The motor of a toothed belt stands on a mount that slides along the roof of an arm, and the belt is tightened by pushing this mount back. The part wanted here gives that push something to react against. The mount is 14 mm high. Take its front edge at mid-travel as datum; it moves 3.5 mm either way. In the roof, 11 mm in front of the datum, are two M5 threads at ±13 mm from the centreline. Both belt runs together pull with 1,500 N. A fitter must be able to set the tension finely with a hand key. Quantity is 150 a year.

A screw gives fine setting, so the part is a small bar with an M5 jack screw through it. The bar is 14 mm high, as the mount is, and the screw lies at 7 mm, so it pushes on the middle of the mount's edge.

It is 12 mm thick along the push. That leaves 5 mm to the mount at mid-travel and 1.5 mm when the mount is fully forward. It also gives the M5 thread 12 mm of aluminium, more than twice its diameter.

Two M5 screws hold the bar down. The push of 1,500 N at 7 mm height tries to tip it over its 6 mm half-thickness, which asks about 875 N of each screw.

Flat 6061-T6 bar, 40 x 12 mm, is sawn to 14 mm, drilled and tapped. No milling is needed.

The part in CadQuery (millimetres):

```python
"""Tension block. Its screw pushes the mount back until each run of the belt has 750 N.

The origin lies on the roof, midway between its two threads and 11 mm in front of the datum; the mount is toward +y."""

import cadquery as cq

MOUNT_T = 14
CLEARANCE = {3: 3.4, 4: 4.5, 5: 5.5, 6: 6.6, 8: 9, 10: 11, 12: 13.5}

TENSION_W = 40
TENSION_T = 12
TENSION_SCREWS = (-13, 13)
JACK_M = 5

bar = cq.Workplane("XY").box(TENSION_W, TENSION_T, MOUNT_T, centered=(True, True, False))

# arm: through holes for M5 screws
bar = bar.cut(
    cq.Workplane("XY")
    .pushPoints([(x, 0) for x in TENSION_SCREWS])
    .circle(CLEARANCE[5] / 2)
    .extrude(MOUNT_T)
)

# jack: tapped through
bar = bar.cut(
    cq.Workplane("XZ", origin=(0, 0, MOUNT_T / 2))
    .circle(JACK_M / 2)
    .extrude(TENSION_T / 2, both=True)
)

result = bar
```
